On the outer side of a robot's lower arm, at the elbow, twelve M12 screw heads lie in recesses, 1 mm below the surface, on a 140 mm circle. A cable bundle in a cloth sleeve swings across this spot with every move and must not chafe.

Cover the screws with something the sleeve can slide on. The arm offers a flat, round face about 205 mm across; beyond it the casting rounds away. Three M6 threads lie on a 150 mm circle, evenly spaced. Inside the ring of recesses, 34 mm from the centre, a grease plug ends 0.5 mm below the surface. Fitters will tighten them as for any steel joint and expect them to stay tight. Expect weld spatter, dust and oil. 800 a year are needed.

Sliding cloth asks for a smooth, slippery face, so the cover is acetal. It is a disc, milled from 12 mm sheet with no tooling.

At 202 mm it covers the recesses, which reach about 160 mm, and stays within the arm's flat face, so its edge is supported all round. Its flat back clears the grease plug, which is reached by taking the disc off.

Acetal creeps under a tight screw. The three holes are therefore 9.3 mm, to take 9 mm steel sleeves, 4 mm long, as thick as the acetal left under the screws. The sleeves carry the screws' pull, and washers wider than the sleeves hold the disc down.

A plain 6 mm disc would chafe the sleeve of the cable bundle. On their 1.6 mm washers the three M6 cap heads would stand 7.6 mm above it, in the bundle's path, and its rim would be a sharp 6 mm step. The sheet is therefore 12 mm thick, with its outer rim rounded by 3 mm and each screw sunk in a recess 14 mm wide and 8 mm deep, its mouth rounded by 1 mm. The heads end 0.4 mm below the sliding face. M6 x 16 screws pass through 5.6 mm of sleeve and washer and enter the arm by 10.4 mm, within its 11 mm of thread.

The model, in FreeCAD:

```python
"""Elbow cover."""

import math
import FreeCAD as App
import Part
from FreeCAD import Vector


def polar(r, angle):
    return r * math.cos(math.radians(angle)), r * math.sin(math.radians(angle))


def ring(pcd, count, start=None):
    """Evenly spaced spots; they straddle the first axis unless start is given."""
    return [polar(pcd / 2, (180 / count if start is None else start) + k * 360 / count) for k in range(count)]


COVER_T = 12
COVER_BUSH = 9
SCREW_RECESS = (14, 8)  # width and depth; it sinks a washer and an M6 head below the sliding face
RIM_ROUND, MOUTH_ROUND = 3, 1  # the cable sleeve slides over these edges
ELBOW_COVER_BOLTS = ring(150, 3, -30)
ELBOW_COVER_D = 202


def top_edges(shape):
    return [e for e in shape.Edges if abs(e.CenterOfMass.z - COVER_T) < 0.001]


cover = Part.makeCylinder(ELBOW_COVER_D / 2, COVER_T)
cover = cover.makeFillet(RIM_ROUND, top_edges(cover))

width, depth = SCREW_RECESS
for x, y in ELBOW_COVER_BOLTS:
    cover = cover.cut(Part.makeCylinder(width / 2, depth + 1, Vector(x, y, COVER_T - depth)))
    cover = cover.cut(Part.makeCylinder((COVER_BUSH + 0.3) / 2, COVER_T, Vector(x, y, -1)))

# The longest edge of the top face is the rim's, which is round already
mouths = sorted(top_edges(cover), key=lambda e: e.Length)[:-1]
cover = cover.makeFillet(MOUTH_ROUND, mouths)

result = cover
Part.show(result)
```
